Needed, 300 a year: the piece that closes the outer end of a hollow cylinder rod and carries the leg's upper joint. Measured from the rod's end face, the rod is 29.9 mm outside with an M22 × 1.5 thread 18 mm deep inside; at the other end a 6 mm lock nut and then a joint flange, 12.5 mm thick over its pilot, run on an M12 × 1.25 thread that mustn't stick out beyond the pilot. A bush of 30 mm bore is slid over rod and end together at assembly, the rod's threads are drawn tight with 50 N·m through this piece, and the drive can load it with 4,000 N along the axis.

The end is turned from C45 bar, stud first and then the plug, and takes two milled flats.

The plug is M22 × 1.5 and 16 mm long, so it can't bottom in the 18 mm thread before its shoulder meets the rod. The collar is 29.5 mm thick, 0.4 mm less than the rod, so that the bush surely slides over both. Chrome and the pressing in of the bush leave 0.04 mm of the 0.1 mm of play, but the M22 thread, at the usual 6H/6g, can hold the collar up to 0.18 mm off the rod's centre, and the bush would then catch on one as thick as the rod. At 29.5 mm there is room for 0.24 mm; the collar only passes through the bush at assembly and never runs in it. It is 10 mm high, with flats 27 mm apart that take the 50 N·m and stay inside the round.

The stud is 18 mm long. Nut and flange take 6 + 12.5 = 18.5 mm, so it ends 0.5 mm inside the pilot and gives the flange 11 mm of full thread behind its 1 mm end chamfer. Its weakest place is the relief at its root, 10.2 mm in diameter: 4,000 N on 81.7 mm² is 49 MPa, low for C45. Reliefs at both shoulders let the nut and the rod seat flat.

The part in build123d (millimetres):

```python
"""Rod end."""

import math
from build123d import *

LEAD_IN = 0.5  # chamfer on the collar's edge at the stud
ROD_PITCH = 1.5
ROD_D = 30
ROD_END_PLAY = 0.5  # the collar passes through the rod's bush, though its thread may hold it 0.18 off centre
RELIEF_W = 3
ROD_END_H, ROD_END_FLATS = 10, 27
ROD_END_THREAD, ROD_END_PLUG_L, STUD_D, STUD_PITCH, STUD_L = 22, 16, 12, 1.25, 18  # M22 x 1.5, M12 x 1.25


def contour(corners):
    """A turned outline with its chamfers cut. Corners are (diameter, z), (diameter, z, chamfer) or (diameter, z, "R", radius)."""
    points = []
    for k, (d, z, *size) in enumerate(corners):
        if len(size) != 1:
            points.append((d, z, *size))
            continue
        for other in (corners[k - 1], corners[(k + 1) % len(corners)]):
            run = math.hypot((other[0] - d) / 2, other[1] - z)
            points.append((d + (other[0] - d) * size[0] / run, z + (other[1] - z) * size[0] / run))
    return points


def half_section(corners):
    with BuildSketch(Plane.XZ) as section:
        Polygon(*[(d / 2, z) for d, z, *_ in contour(corners)], align=None)
        for d, z, _, radius in [corner for corner in corners if len(corner) == 4]:
            fillet(section.vertices().sort_by_distance((d / 2, z, 0))[0], radius)
    return section.sketch


def relief_of(thread, pitch):
    return round(thread - 1.4 * pitch, 1)


STUD_RELIEF_W = 2
ROD_END_SECTION = [
    (0, -ROD_END_PLUG_L), (ROD_END_THREAD, -ROD_END_PLUG_L, 1), (ROD_END_THREAD, -RELIEF_W), (relief_of(ROD_END_THREAD, ROD_PITCH), -RELIEF_W),
    (relief_of(ROD_END_THREAD, ROD_PITCH), 0), (ROD_D - ROD_END_PLAY, 0, 0.3), (ROD_D - ROD_END_PLAY, ROD_END_H, LEAD_IN),
    (relief_of(STUD_D, STUD_PITCH), ROD_END_H), (relief_of(STUD_D, STUD_PITCH), ROD_END_H + STUD_RELIEF_W),
    (STUD_D, ROD_END_H + STUD_RELIEF_W), (STUD_D, ROD_END_H + STUD_L, 1), (0, ROD_END_H + STUD_L),
]
ROD_END_FLAT_FROM = 1

with BuildPart() as end:
    revolve(half_section(ROD_END_SECTION), Axis.Z)
    with Locations((0, 0, ROD_END_FLAT_FROM)), PolarLocations(ROD_END_FLATS / 2, 2, 90):
        Box(ROD_D, ROD_D, ROD_END_H, align=(Align.MIN, Align.CENTER, Align.MIN), mode=Mode.SUBTRACT)

result = end.part
```
